Each meter wire of a current transformer, 2.5 to 4 mm², is clamped by an M4 screw on a metal plate that passes up to 6 A to a copper wire of up to 1.4 mm soldered on below. With the screw's axis as centre and the deck's upper face as z = 0, the plastic deck offers a seat 10 mm long at z = 0.9 with the nut sunk beneath it, slots 9.9 x 1.1 mm at y = ±6.1, and an underside at z = -3.5; the copper wire comes up at y = 11.3, z = -6. The plate must stay put when the screw is undone, and the deck must not melt during soldering. There are three in a transformer, so 180,000 a year.

At this number a progressive die is the natural tool, so everything comes from one 0.8 mm brass strip: clamping face, legs, fixing and solder point. Tin plating suits both the clamped wire and the solder.

The plate is a bridge, 10.4 x 13 mm, that lies over the nut and shuts it in. Its two legs drop through the slots and end in four tabs, 1.8 mm wide, which are bent under the deck. No extra fastener is needed. Bends have an inner radius of 0.8 mm, equal to the thickness.

Between the rear tabs a 4 mm wide tail runs down and back to a 1.7 mm eye that takes the wire. Its upper face is at z = -5.6, 2.1 mm below the plastic, which keeps the soldering heat away. Beside the eye 1.84 mm² of brass is left, so 6 A gives 3.3 A/mm².

The part in build123d (millimetres):

```python
"""Terminal plate. A bridge over the nut, its shoulders on z = 0. Four tabs are clinched under the deck; a tail between
the rear two is bent back, clear of the plastic, and the lead is hooked through its eye and soldered."""

from math import pi
from build123d import *

DECK_T = 2.2
SEAT_H = 1.3
PLATE_W, PLATE_L, PLATE_T, BEND_R, SCREW_HOLE = 10.4, 13, 0.8, 0.8, 4.3
PLATE_H = 1.7
LEG_W, LEG_L, TAB_W, TAB_L = 9.6, 1.5, 1.8, 1.6
TAIL_W, TAIL_Z, EYE_D, EYE_Y = 4, -6, 1.7, 11.3  # the solder tail
TAB_Z = -DECK_T - SEAT_H - PLATE_T
TAB_Y = PLATE_L / 2 - PLATE_T - BEND_R
BEND_ARC = pi / 2 * (BEND_R + PLATE_T / 2)
TAB_END = TAB_Z + PLATE_T + BEND_R - BEND_ARC - TAB_L  # before the tabs and the tail are bent
EYE_Z = TAIL_Z + PLATE_T / 2 + 2 * BEND_R - BEND_ARC - EYE_Y + PLATE_L / 2
clinched = True

low, leg = TAB_Z if clinched else TAB_END - PLATE_H, (PLATE_L - PLATE_T) / 2
with BuildPart() as p:
    with BuildSketch(Plane.YZ):
        with Locations((0, (PLATE_H + low) / 2)):
            RectangleRounded(PLATE_L, PLATE_H - low, BEND_R + PLATE_T)
            RectangleRounded(PLATE_L - 2 * PLATE_T, PLATE_H - low - 2 * PLATE_T, BEND_R, mode=Mode.SUBTRACT)
        with Locations((0, low)):
            Rectangle(2 * (TAB_Y - TAB_L) if clinched else 2 * PLATE_L, 2 * PLATE_H, mode=Mode.SUBTRACT)
    extrude(amount=PLATE_W / 2, both=True)
    with BuildSketch(), GridLocations(PLATE_W + LEG_W, 0, 2, 1):
        Rectangle(PLATE_W, 2 * PLATE_L)
    extrude(amount=low, mode=Mode.SUBTRACT)
    with BuildSketch(Plane.XY.offset(-LEG_L)):
        Rectangle(LEG_W - 2 * TAB_W, 2 * PLATE_L)
    extrude(amount=low, mode=Mode.SUBTRACT)
    Hole(SCREW_HOLE / 2)
    with BuildSketch(Plane.YZ):
        with BuildLine():
            if clinched:
                FilletPolyline((leg, -LEG_L), (leg, TAIL_Z), (EYE_Y + TAIL_W / 2, TAIL_Z), radius=BEND_R + PLATE_T / 2)
            else:
                Line((leg, -LEG_L), (leg, EYE_Z - TAIL_W / 2))
        trace(line_width=PLATE_T)
    extrude(amount=TAIL_W / 2, both=True)
    with Locations(Pos(0, EYE_Y, TAIL_Z) if clinched else Pos(0, leg, EYE_Z) * Rot(X=90)):
        Cylinder(EYE_D / 2, 2 * PLATE_T, mode=Mode.SUBTRACT)

result = p.part
```
